On top of a spraying drone's frame, a thin mast lifts the satellite antenna and its compass away from the power cables. This part joins the mast to the frame plate.

- Mast: a 6 mm round rod, 114 mm long, with a 38 g antenna at its top. The rod is to start 15 mm above the plate.
- Plate: carbon laminate, 2.5 mm thick, with a 4.5 mm hole on the mast's axis and a 3.05 mm hole 6.5 mm beside it. It can be reached from below.
- The compass must keep its heading whenever the foot is taken off and put back.
- Nothing magnetic may be added near the compass without need.
- A cable grommet leaves room for a radius of 12 mm round the axis.
- It lives outdoors, in vibration, spray and wash water.
- Yearly need: 200.

A small round post with one screw does the job, so it is turned from 6061 bar, which is light and not magnetic. It is anodised, because bare aluminium corrodes against a carbon plate in wash water. The base is 20 mm across for a steady seat and stays inside the 12 mm radius. Above it the post narrows to 14 mm.

The rod is bonded in a 6.1 mm bore, 15 mm deep, whose floor sets it 15 mm above the plate. From below, an M4 thread runs 9 mm deep and its core hole ends at 11.5 mm. That leaves 3.5 mm of solid metal under the rod.

One screw alone would let the foot turn and spoil the heading. Two 3 mm holes, 4.5 mm deep, 6.5 mm off the axis and a quarter turn apart, therefore take dowels that also enter the plate. They are reamed in a jig, so that all feet are alike.

One dowel would not keep the heading. The screw has 0.25 mm of play all round in the plate's 4.5 mm hole and a dowel 0.025 mm, so the foot could swing round a single dowel by 0.275 / 6.5 = 0.042 rad, or 2.4° either way. The two dowels, of non-magnetic stainless steel, stand 9.2 mm apart and leave 0.05 / 9.2 rad, or 0.3° either way, and the foot fits only one way round.

The plate has a hole for the first dowel only. Its designer is asked for a second 3.05 mm hole, also 6.5 mm off the axis, a quarter turn clockwise from the first as seen from above, with both drilled with the same jig as the foot's. Until the plate has it, only one dowel can be fitted, and the foot still misses its need to keep the heading, by up to 2.4° either way.

CAD program (OpenSCAD, mm):

```openscad
// Mast foot.

$fn = 96;

PITCH = 0.7;  // M4
MAST_D = 6;
MAST_FOOT_H = 30;
MAST_SEAT_Z = 15;
MAST_THREAD = 9;
MAST_CORE = 11.5;
// two dowels, a quarter turn apart, set the compass's heading
MAST_PIN_D = 3;
MAST_PIN_R = 6.5;
MAST_PIN_DEPTH = 4.5;

eps = 0.01;

// A cylinder from start to end along Z, at each of the spots.
module boss(d, start, end, spots = [[0, 0]]) {
    for (p = spots)
        translate([p[0], p[1], start])
            cylinder(d = d, h = end - start);
}

// A blind thread from z = 0 up to end, over a core hole that goes on to depth.
module tapped(d, end, depth) {
    boss(d, -eps, end);
    boss(d - PITCH, -eps, depth);
}

// Revolves a closed list of [diameter, length] about Z.
module turned(profile) {
    rotate_extrude()
        polygon([for (p = profile) [p[0] / 2, p[1]]]);
}

MAST_FOOT = [[20, 0], [20, 5], [14, 8], [14, MAST_FOOT_H - 1], [12, MAST_FOOT_H]];

difference() {
    turned(concat([[0, 0]], MAST_FOOT, [[0, MAST_FOOT_H]]));
    boss(MAST_D + 0.1, MAST_SEAT_Z, MAST_FOOT_H + eps);
    tapped(4, MAST_THREAD, MAST_CORE);
    boss(MAST_PIN_D, -eps, MAST_PIN_DEPTH, [[0, MAST_PIN_R], [MAST_PIN_R, 0]]);
}
```
